In a floor robot's gear case this wheel turns an upright shaft and also passes drive on to an idler. Take z = 0 at the top face of the shaft's upper bush, a bronze one of 3 x 6 mm that stands 0.25 mm proud of its plastic boss.

Requirements:
- Fixed on a 2.98 mm steel shaft, which is knurled near its top and ends at z = 7.4. The wheel also carries the shaft's weight on the bush.
- The case floor lies between the bush and the gears. Its upper face is at z = 3.6, with a 9.2 mm hole round the shaft.
- Driven by a nylon pinion: 12 teeth, module 0.5, 20°, shift +0.2, axis 15.0 mm away, z 4.1 to 8.0. A wheel of 20.6 mm diameter on the same axis starts at z = 8.0.
- Drives a nylon idler: 82 teeth, shift +0.1, axis 32.5 mm away, teeth z 4.6 to 7.4.
- 23 mN m running, about 80 mN m stalled for 2 s.

A 15.0 mm centre distance and 12 teeth call for 48 teeth here. A shift of -0.2 offsets the pinion's +0.2. Acetal suits the two nylon partners and keeps its size in damp air, which matters for a press fit. It is injection moulded.

The teeth run from z = 4.6 to 7.4, so the pinion's large wheel passes 0.6 mm above them.

The hub, 6.4 mm across at its ends, goes down through the floor's hole and rests on the bronze itself, so no washer is needed. That also makes it 7.4 mm long, a long grip on a thin shaft. The 2.90 mm bore gives 0.08 mm of interference, and the shaft's knurl bites in as well.

Between hub and rim the wheel is cored to a 1.5 mm web. The rim under the teeth is about as thick, so the wheel cools evenly and stays round. At stall a tooth carries 80 / 12 = 6.7 N, or 6.7 / (2.8 × 0.5 × 0.4) = 12 MPa.

The part in CadQuery (millimetres):

```python
"""Second gear. Here z = 0 lies 4.1 mm above the bush's top face, whose height is WELL_Z."""

from math import acos, cos, pi, radians, sin, tan
import cadquery as cq

RIB_DRAFT = 0.6
LEAD_IN = 0.3
MODULE = 0.5
PRESSURE = radians(20)
BACKLASH = 0.1
SHIFT = 0.2
SECOND_TEETH = 48
PRESS_BORE = 2.9
HUB_D = 6.4
GEAR_Z = 47.1
TEETH_Z = 0.5  # underside of the teeth, from this program's z = 0
TEETH_TOP = 3.3
WEB_Z = (TEETH_Z + TEETH_TOP) / 2
WEB = 1.5
WELL_Z = 43
RING_SHAFT_Z = 11.4
RING_SHAFT_LONG = 39


def lean(height, angle=RIB_DRAFT):
    return abs(height) * tan(radians(angle))


def polar(r, angle):
    return r * cos(angle), r * sin(angle)


def turned(*points):
    """An outline of (x, z) points, turned about the z axis."""
    return cq.Workplane("XZ").polyline(points).close().revolve(360, (0, 0, 0), (0, 1, 0))


def stud(d, tip_z, root_z):
    """A round boss, d across at its tip."""
    return turned((0, tip_z), (d / 2, tip_z), (d / 2 + lean(root_z - tip_z), root_z), (0, root_z))


def bore(d, z0, z1):
    """A bore with a lead-in at both mouths."""
    r = d / 2
    return turned((0, z0), (r + LEAD_IN, z0), (r, z0 + LEAD_IN), (r, z1 - LEAD_IN), (r + LEAD_IN, z1), (0, z1))


def involute(angle):
    return tan(angle) - angle


def half_tooth(teeth, module, shift, r):
    """Half the angle that a tooth takes at radius r, without backlash."""
    base = module * teeth / 2 * cos(PRESSURE)
    return (pi / 2 + 2 * shift * tan(PRESSURE)) / teeth + involute(PRESSURE) - involute(acos(min(base / r, 1)))


def spur(plane, teeth, module, shift=0, backlash=BACKLASH):
    """The outline of an involute gear with a tooth on +x."""
    pitch = module * teeth / 2
    root, tip = pitch + module * (shift - 1.25), pitch + module * (shift + 0.9)
    start = pitch * cos(PRESSURE)  # the flanks run straight from here down to the root
    flank = [(r, half_tooth(teeth, module, shift, r) - backlash / 4 / pitch) for r in (start, (start + tip) / 2, tip)]
    outline = plane
    for k in range(teeth):
        at = 2 * pi * k / teeth
        up, down = ([polar(r, at + side * a) for r, a in flank] for side in (-1, 1))
        feet = [polar(root, at - flank[0][1]), polar(root, at + flank[0][1])]
        outline = outline.lineTo(*feet[0]) if k else outline.moveTo(*feet[0])
        outline = (
            outline.lineTo(*up[0])
            .threePointArc(up[1], up[2])
            .lineTo(*down[2])
            .threePointArc(down[1], down[0])
            .lineTo(*feet[1])
        )
    return outline.close()


hub_z = WELL_Z - GEAR_Z
hub_top = RING_SHAFT_Z + RING_SHAFT_LONG - GEAR_Z

rim = MODULE * SECOND_TEETH / 2 - 2.2
gear = spur(cq.Workplane("XY", origin=(0, 0, TEETH_Z)), SECOND_TEETH, MODULE, -SHIFT).extrude(TEETH_TOP - TEETH_Z)
for z in (TEETH_Z, WEB_Z + WEB / 2):
    gear = gear.cut(cq.Workplane("XY", origin=(0, 0, z)).circle(rim).extrude(WEB_Z - WEB / 2 - TEETH_Z))

result = (
    gear.union(stud(HUB_D, hub_z, WEB_Z))
    .union(stud(HUB_D, hub_top, WEB_Z))
    .cut(bore(PRESS_BORE, hub_z, hub_top))
)
```
